- Houses the rotor and springs of a small rotary valve and joins its stator to the pump's frame.
- Datum: the stator's sealing face and the valve's axis; angles from horizontal.
- Inside, from the face back: rotor and carrier head 14 mm across, 7 long together; thrust bearing 12 × 4.5; cup 16.1 across with a 1 mm floor; four disc springs of 16 mm, 0.6 each when squeezed. They push with 130 N.
- A 6 mm shaft leaves at the rear in a flanged bush, 8 mm outside, 3 long.
- Stator: 37 mm across, flat 17 mm below the axis; two M2.5 screws from behind at radius 14.5, 15° and 165°.
- Frame: 20.2 mm hole. M3 screws at radius 15, −22.5° and 202.5°; 2.5 mm pins through to stator and frame at radius 15, 45° and 135°.
- Any leak past the seal must show and stay off the bearing.
- 1,500 a year.

The stack sets the length: 7 + 4.5 + 1 + 4 × 0.6 = 14.9 mm. A bore of exactly that depth squeezes the springs to their 130 N when the stator is screwed on, with nothing to adjust. A 3 mm end wall carries them and grips the bush.

It is turned from 303 bar, so the bores and outer diameters share one axis. The flange matches the stator's 37 mm and its flat, and is 5.5 mm thick, enough to sink the M2.5 heads 2.7 mm. The 20 mm spigot has 0.1 mm of room all round in the frame, so the pins alone locate the valve.

Round the rotor the bore opens to 22 mm, 3.5 mm deep. A weep collects there, ahead of the bearing, and runs out through a groove 3 mm wide and 2.5 mm deep at the lowest point.

The part in CadQuery (millimetres):

```python
"""Valve body. Origin: the valve's axis, at the stator's sealing face; z runs to the rear and y up."""

import math
import cadquery as cq

CLEARANCE = {2: 2.2, 2.5: 2.9, 3: 3.4}
COUNTERBORE = {2.5: (5, 2.7), 3: (6, 3.3)}  # diameter and depth, ISO 4762 heads
MOUTH = 0.2  # chamfer at the pin holes and the drip room
LEAD_IN = 0.4  # chamfer at the mouth of the springs' bore
PIN_SEAT = 2.48
VALVE_D = 37
RING_L = 5.5
VALVE_EDGE = 0.3
VALVE_FLAT = 1.5  # depth of the flat along the underside, as on the stator
VALVE_SPIGOT = 20
VALVE_BORE = 16.2
VALVE_WALL = 3
DRIP_ROOM = (22, 3.5)  # round the rotor, diameter and depth
DRAIN = (3, 2.5)  # from its lowest point to the open: what the seal weeps shows, and stays out of the bearing; width and depth
BUSH_D = 8
VALVE_ROTOR_T = 4
CARRIER_HEAD = 3
THRUST_H = 4.5
CUP_FLOOR = 1
SPRING_H = 0.6
SPRINGS = 4
VALVE_ROOM = VALVE_ROTOR_T + CARRIER_HEAD + THRUST_H + CUP_FLOOR + SPRINGS * SPRING_H


def polar(radius, angle):
    return radius * math.cos(math.radians(angle)), radius * math.sin(math.radians(angle))


VALVE_SCREWS = [polar(15, angle) for angle in (-22.5, 202.5)]  # M3, into the frame
STATOR_SCREWS = [polar(14.5, angle) for angle in (15, 165)]
VALVE_PINS = [polar(15, angle) for angle in (45, 135)]


def cylinder_wall(d, start, end, edge):
    """(radius, z) of a cylinder that is chamfered at both ends."""
    return [(d / 2 - edge, start), (d / 2, start + edge), (d / 2, end - edge), (d / 2 - edge, end)]


def turned(wall):
    """Closes a turned wall on its axis and revolves it."""
    corners = [(0, wall[0][1]), *wall, (0, wall[-1][1])]
    return cq.Workplane("XZ").polyline(corners).close().revolve(360, (0, 0), (0, 1))


FLAT_Y = VALVE_FLAT - VALVE_D / 2


def valve_flat():
    """What the flat takes off the body, as off the stator."""
    return cq.Workplane("XY").box(VALVE_D, VALVE_D, RING_L, centered=(True, False, False)).translate((0, FLAT_Y - VALVE_D, 0))


BODY_L = VALVE_ROOM + VALVE_WALL
BODY_WALL = [*cylinder_wall(VALVE_D, 0, RING_L, VALVE_EDGE), (VALVE_SPIGOT / 2, RING_L), (VALVE_SPIGOT / 2, BODY_L - 0.6), (VALVE_SPIGOT / 2 - 0.6, BODY_L)]
BODY_HOLLOW = [(DRIP_ROOM[0] / 2 + MOUTH, 0), (DRIP_ROOM[0] / 2, MOUTH), (DRIP_ROOM[0] / 2, DRIP_ROOM[1]), (VALVE_BORE / 2 + LEAD_IN, DRIP_ROOM[1]),
               (VALVE_BORE / 2, DRIP_ROOM[1] + LEAD_IN), (VALVE_BORE / 2, VALVE_ROOM)]

drain = cq.Workplane("XY").box(DRAIN[0], VALVE_D / 2, DRAIN[1], centered=(True, False, False)).translate((0, -VALVE_D / 2, 0))

body = turned(BODY_WALL).cut(valve_flat()).cut(drain).cut(turned(BODY_HOLLOW))
body = (
    body.copyWorkplane(cq.Workplane("XY", origin=(0, 0, BODY_L)))
    .pushPoints([(0, 0)])
    .cskHole(BUSH_D, BUSH_D + 2 * 0.3, 90, VALVE_WALL)
)
body = (
    body.copyWorkplane(cq.Workplane("XY", origin=(0, 0, RING_L)))
    .pushPoints(VALVE_SCREWS)
    .hole(CLEARANCE[3], RING_L)
    .pushPoints(VALVE_PINS)
    .cskHole(PIN_SEAT, PIN_SEAT + 2 * MOUTH, 90, RING_L)
    .pushPoints(STATOR_SCREWS)
    .cboreHole(CLEARANCE[2.5], *COUNTERBORE[2.5], RING_L)
)

result = body
```
